A cable adjuster on a brake lever needs something to hold its setting against vibration.

- The adjuster's stem is M8 × 1.25, with a 10.5 mm knob at its outer end. It screws into a flat face 15 mm high, with the stem's axis at mid-height.
- The part runs on the stem between knob and face, and is tightened against the face by fingers alone, possibly muddy ones.
- It may take up no more than 7 mm of the stem's length.
- A 2 mm wire must pass sideways into the stem through this part while the cable is fitted.
- Black, rust-free in rain and mud, cheap; 100,000 a year.

Finger tightening sets the diameter. At 17.5 mm the ring stands about 1.2 mm proud of the 15 mm face above and below, and well outside the knob, so it can be caught and turned on its own. Forty-eight ribs, 0.3 mm deep, give the grip.

It is turned from ribbed 6061-T6 bar and anodised black. Facing and tapping in one chucking keeps the jamming face square to the thread, so the ring does not jam on one edge.

A thickness of 5 mm gives four pitches of thread and leaves 2 mm of the allowed length unused. A 3 mm slit from rim to bore lets the wire in. It is cut last, after the thread. The outer rims are chamfered 0.5 mm.

The model, in FreeCAD:

```python
"""Lock ring."""

import math

import FreeCAD as App
import Part
from FreeCAD import Vector

SLIT_W = 3  # loading slit, for a 2 mm wire
THREAD_D = 8
RING_D, RING_T, RING_RIBS = 17.5, 5, 48
RIB_DEPTH, CHAMFER = 0.3, 0.5


def ribs(diameter, count):
    """Section of the ribbed bar that gives the fingers their grip."""
    points = []
    for k in range(2 * count):
        radius = diameter / 2 - RIB_DEPTH * (k % 2)
        angle = math.pi * k / count
        points.append(Vector(radius * math.cos(angle), radius * math.sin(angle), 0))
    return Part.Face(Part.makePolygon(points + points[:1]))


ribbed_bar = ribs(RING_D, RING_RIBS).extrude(Vector(0, 0, RING_T))

# The chamfers run on outwards to mid-height, clear of the ribs
bore_r = THREAD_D / 2
end_r = RING_D / 2 - CHAMFER
profile = Part.makePolygon([
    Vector(0, bore_r, 0),
    Vector(0, bore_r, RING_T),
    Vector(0, end_r, RING_T),
    Vector(0, end_r + RING_T / 2, RING_T / 2),
    Vector(0, end_r, 0),
    Vector(0, bore_r, 0),
])
ring = Part.Face(profile).revolve(Vector(0, 0, 0), Vector(0, 0, 1), 360)

slit = Part.makeBox(SLIT_W, RING_D, 2 * RING_T, Vector(-SLIT_W / 2, 0, -RING_T / 2))
ring = ring.cut(slit).common(ribbed_bar)

result = ring
Part.show(result)
```
